The base anchors a welding robot and carries its waist reducer. Datum: waist axis at floor level, x forward, z up, mm.
- Floor: four M16 on a 260 square; Ø12 dowels at (145, ±95).
- Reducer foot: Ø170, seated at z 118; eight M12 from below on Ø132, first at 22.5°, grip 18; Ø8 dowel at (66, 0); grease outlet at (0, 73).
- Cable pipe from below: Ø68 pilot, Ø100 flange at z 100, four M5 on Ø86.
- Rear plate at x −298: 288 × 133, six M5 at y 0, ±110 and z 19, 135; 50 free behind it.
- Harness grommet: Ø68 bore along x at z 52.
- Stop pin: Ø20 at (−178, 0), z 124 to 184.
- Zero mark: a notch 4 wide in the rim at 90°, its floor at radius 151, in line with the turret's.
- The turret sweeps Ø281 above z 174, Ø310 above 187, and a dog at radius 161 to 189 above z 160. The reducer's case turns with it: Ø200 above z 124, Ø250 above 148, and under that its screw heads, down to z 138.
- Loads: 1,950 N·m about z, 3,000 N·m tilting at the floor, 160 kg.
- Lifting points and an earth screw.
- 400 a year.

Nothing has to move this piece, so weight is no penalty and stiffness is welcome: ductile iron, sand-cast foot down. At 400 a year a pattern pays, and one core forms the drum, the neck and the rear cable box together.

The drum's wall tapers from 12 mm at the foot to 9 mm at the rim, and the box has about 9 mm. The drum's top stops at z 185, under the turret's rim, and its outside stays inside the dog's path. The deck is milled to 18 mm, which is the grip of the reducer's screws.

Tilting toward a corner is the worst case: one anchor then takes 3,000 / 0.37 = 8.1 kN, which an M16 carries easily. A cross milled 4 mm deep under the foot leaves the corners bearing, so a floor that is high in the middle can't rock it.

The stop pin stands in a solid boss behind the drum, reamed right through: a bent pin is sawn off at the boss, and its stub is driven down into the neck and taken out at the rear. Grease leaves through a drilled way in the deck to a plug on the side.

Each of the two lifting threads has a Ø34 boss, faced at z 22 and tapped through. A standard M12 eye has a 20.5 mm shank: in the 18 mm plate alone it would meet the floor with its collar still 2.5 mm off its seat, and a slanting pull could bend it. In the boss the collar seats, and the shank ends 1.5 mm above the floor.

CAD program (CadQuery, mm):

```python
"""Base."""

import math
import cadquery as cq

LEAD = 0.5  # lead-in chamfer
DRAFT = 1.5
NOTCH_WIDE = 4  # takes the zeroing key

FOOT, FOOT_THICK = 320, 20
FOOT_RELIEF, FOOT_PADS = 4, (40, 25)  # the foot stands on four corner pads, which begin this far from the middle
DRUM_D, DRUM_TOP, DRUM_WALL = 312, 185, 11
BOX_BACK, BOX_FRONT, BOX_HALF, BOX_TOP, BOX_WALL, NECK_HALF = -298, -235, 150, 148, 9, 60
DECK_LOW, DECK_TOP, J1_SEAT = 100, 122, 118
NECK_END, NECK_Z = -160, 52  # the harness passes from the neck into the drum here
STOP_AT = (-178, 0)
STOP_BOSS_D = 40
STOP_LOW = 122
STOP_SEAT = 150
STOP_PIN_D = 20
EYE_BOSS_D, EYE_SEAT = 34, 22  # an M12 eye's shank is 20.5 long, and must end above the floor
BASE_EYES = [(-200, -120), (-200, 120)]  # with the two in the turret's ears, for M12 lifting eyes
ANCHOR_HOLES = [(-130, -130), (-130, 130), (130, -130), (130, 130)]  # for M16 anchors
ANCHOR_DOWELS = [(145, -95), (145, 95)]
PANEL_SCREWS = [(y, z) for y in (-110, 0, 110) for z in (19, 135)]
EARTH_SEAT = -254
EARTH_AT = (-64, 112)
J1_CARRIER_D = 170
WELL_D = 68
J1_DRAIN_AT = (0, 73)
J1_DRAIN_Z = 109


def slab(x0, x1, y0, y1, r, height, draft):
    """A rectangle with round corners, extruded up from the floor; it narrows toward the top."""
    less = height * math.tan(math.radians(draft))
    low = cq.Sketch().rect(x1 - x0, y1 - y0).vertices().fillet(r)
    top = cq.Sketch().rect(x1 - x0 - 2 * less, y1 - y0 - 2 * less).vertices().fillet(r - less)
    return (
        cq.Workplane("XY", origin=((x0 + x1) / 2, (y0 + y1) / 2, 0))
        .placeSketch(low, top.moved(cq.Location(cq.Vector(0, 0, height))))
        .loft(ruled=True)
    )


def chamber(x0, x1, y0, y1, z0, z1, r):
    """A block with round edges along x."""
    return (
        cq.Workplane("YZ", origin=(x0, (y0 + y1) / 2, (z0 + z1) / 2))
        .rect(y1 - y0, z1 - z0)
        .extrude(x1 - x0)
        .edges("|X")
        .fillet(r)
    )


def spun(points):
    """A section of (diameter, level) points, revolved about z."""
    return cq.Workplane("XZ").polyline([(d / 2, z) for d, z in points]).close().revolve(360, (0, 0, 0), (0, 1, 0))


def boss(d, height, at, draft, way=(0, 0, 1)):
    less = height * math.tan(math.radians(draft))
    return cq.Workplane(obj=cq.Solid.makeCone(d / 2, d / 2 - less, height, cq.Vector(*at), cq.Vector(*way)))


def drill(mouths, d, depth, core, core_depth):
    """Cutters for blind holes with a drilled core; threads are plain, at their major diameter."""
    tip = core_depth + core / 2 * math.tan(math.radians(20))
    cutter = spun([(0, 0), (d, 0), (d, depth), (core, depth), (core, core_depth), (0, tip)]).val()
    return mouths.eachpoint(lambda loc: cutter.moved(loc), True)


def base_outside():
    half = FOOT / 2
    body = (
        slab(-half, half, -half, half, 4, FOOT_THICK, DRAFT)
        .union(slab(BOX_BACK + 4, -half + 10, -BOX_HALF + 1, BOX_HALF - 1, 4, FOOT_THICK - 2, DRAFT))
        .union(slab(BOX_BACK - 3, BOX_FRONT + 1, -BOX_HALF - 1, BOX_HALF + 1, 7, BOX_TOP, 1.1))
        .union(slab(BOX_FRONT - 20, -120, -NECK_HALF - 1, NECK_HALF + 1, 7, BOX_TOP - 1, 1.1))
        .union(slab(150, 166, -23, 23, 3, FOOT_THICK - 0.5, DRAFT))
        .union(boss(STOP_BOSS_D, STOP_SEAT - BOX_TOP + 5, (*STOP_AT, BOX_TOP - 5), 3))
    )
    for at in BASE_EYES:
        body = body.union(boss(EYE_BOSS_D, EYE_SEAT - FOOT_THICK + 5, (*at, FOOT_THICK - 5), DRAFT))
    body = body.union(boss(DRUM_D + 2, DRUM_TOP, (0, 0, 0), 1.1))
    inner = DRUM_D - 5 - 2 * DRUM_WALL + 4
    return body.cut(
        spun(
            [
                (0, DRUM_TOP),
                (inner, DRUM_TOP),
                (inner - 4, DECK_TOP - 1),
                (inner - 14, DECK_TOP - 6),
                (J1_CARRIER_D + 30, DECK_TOP - 6),
                (J1_CARRIER_D + 20, DECK_TOP),
                (0, DECK_TOP),
            ]
        )
    )


def base_room():
    """Under the deck, and from there through the neck to the rear box"""
    inner = DRUM_D - 2 * DRUM_WALL
    neck = NECK_HALF - BOX_WALL
    side = BOX_HALF - BOX_WALL
    return (
        spun(
            [
                (0, -10),
                (inner, -10),
                (inner - 3, DECK_LOW - 4),
                (inner - 15, DECK_LOW + 2),
                (J1_CARRIER_D + 4, DECK_LOW + 2),
                (J1_CARRIER_D - 4, DECK_LOW),
                (0, DECK_LOW),
            ]
        )
        .union(chamber(BOX_FRONT - 20, NECK_END, -neck, neck, 14, DECK_LOW - 8, 10))
        .union(cq.Workplane("YZ", origin=(NECK_END - 1, 0, NECK_Z)).circle(WELL_D / 2).extrude(-100 - NECK_END + 1))
        .union(chamber(BOX_FRONT - 20, NECK_END, -neck + 1, neck - 1, 15, BOX_TOP - BOX_WALL - 2, 10))
        .union(chamber(BOX_BACK + 16, BOX_FRONT - BOX_WALL, -side, side, 13, BOX_TOP - BOX_WALL, 10))
        .union(chamber(BOX_BACK - 10, BOX_BACK + 20, -126, 126, 28, 126, 12))
        .cut(boss(20, BOX_FRONT - BOX_WALL - EARTH_SEAT, (BOX_FRONT - BOX_WALL, *EARTH_AT), 3, (-1, 0, 0)))
        .cut(boss(STOP_BOSS_D, BOX_TOP - STOP_LOW, (*STOP_AT, BOX_TOP), 3, (0, 0, -1)))
    )


base = base_outside().cut(base_room())

# the flat back, and the relief under the foot
base = base.cut(cq.Workplane("XY", origin=(BOX_BACK - 5, 0, -1)).box(10, 2 * FOOT, DRUM_TOP + 1, centered=(True, True, False)))
for u, v in ((FOOT_PADS[0], FOOT), (FOOT, FOOT_PADS[1])):
    base = base.cut(cq.Workplane("XY").box(2 * u, 2 * v, FOOT_RELIEF, centered=(True, True, False)))

# round seats, with a lead-in at the mouth
for d, start, step in ((J1_CARRIER_D, DECK_TOP, -LEAD), (WELL_D, DECK_LOW, LEAD)):
    base = base.cut(spun([(0, start), (d + 2 * LEAD, start), (d, start + step), (d, J1_SEAT), (0, J1_SEAT)]))

# foot: anchors and dowels
base = (
    base.cut(cq.Workplane("XY").pushPoints(ANCHOR_HOLES).circle(18 / 2).extrude(FOOT_THICK))
    .cut(cq.Workplane("XY", origin=(0, 0, FOOT_THICK - 2)).pushPoints(ANCHOR_HOLES).circle(32 / 2).extrude(2))
    .cut(drill(cq.Workplane("XY").pushPoints(ANCHOR_DOWELS), 12, 12, 11.8, 13.5))
)

# deck: J1 carrier screws, pipe screws and dowel
deck = cq.Workplane("XY", origin=(0, 0, DECK_LOW))
base = (
    base.cut(deck.polarArray(132 / 2, 22.5, 360, 8).circle(13.5 / 2).extrude(J1_SEAT - DECK_LOW))
    .cut(drill(deck.polarArray(86 / 2, 45, 360, 4), 5, 10, 4.2, 11.6))
    .cut(drill(cq.Workplane("YX", origin=(66, 0, J1_SEAT)).pushPoints([(0, 0)]), 8, 10, 7.8, 11.5))
)

# rear box: panel screws and earth screw
base = base.cut(drill(cq.Workplane("YZ", origin=(BOX_BACK, 0, 0)).pushPoints(PANEL_SCREWS), 5, 11, 4.2, 12.6)).cut(
    drill(cq.Workplane("YZ", origin=(EARTH_SEAT, 0, 0)).pushPoints([EARTH_AT]), 6, 11, 5, 13)
)

# stop pin and lifting eyes
base = base.cut(
    cq.Workplane("XY", origin=(*STOP_AT, STOP_LOW)).circle(STOP_PIN_D / 2).extrude(STOP_SEAT - STOP_LOW)
).cut(cq.Workplane("XY").pushPoints(BASE_EYES).circle(12 / 2).extrude(EYE_SEAT))

# J1 drain and its port
port = cq.Workplane("XZ", origin=(0, 155, J1_DRAIN_Z))
base = (
    base.cut(cq.Workplane("XY", origin=(*J1_DRAIN_AT, J1_DRAIN_Z - 4)).circle(10 / 2).extrude(J1_SEAT - J1_DRAIN_Z + 4))
    .cut(port.circle(8 / 2).extrude(11))
    .cut(port.circle(6.8 / 2).extrude(155 - J1_DRAIN_AT[1]))
)

# A zero mark in the rim: with the joint as drawn, a key drops into it and its mate on the next link.
base = base.cut(cq.Workplane("XY", origin=(0, 159, DRUM_TOP - 6)).slot2D(12 + NOTCH_WIDE, NOTCH_WIDE, 90).extrude(6))

result = base
```
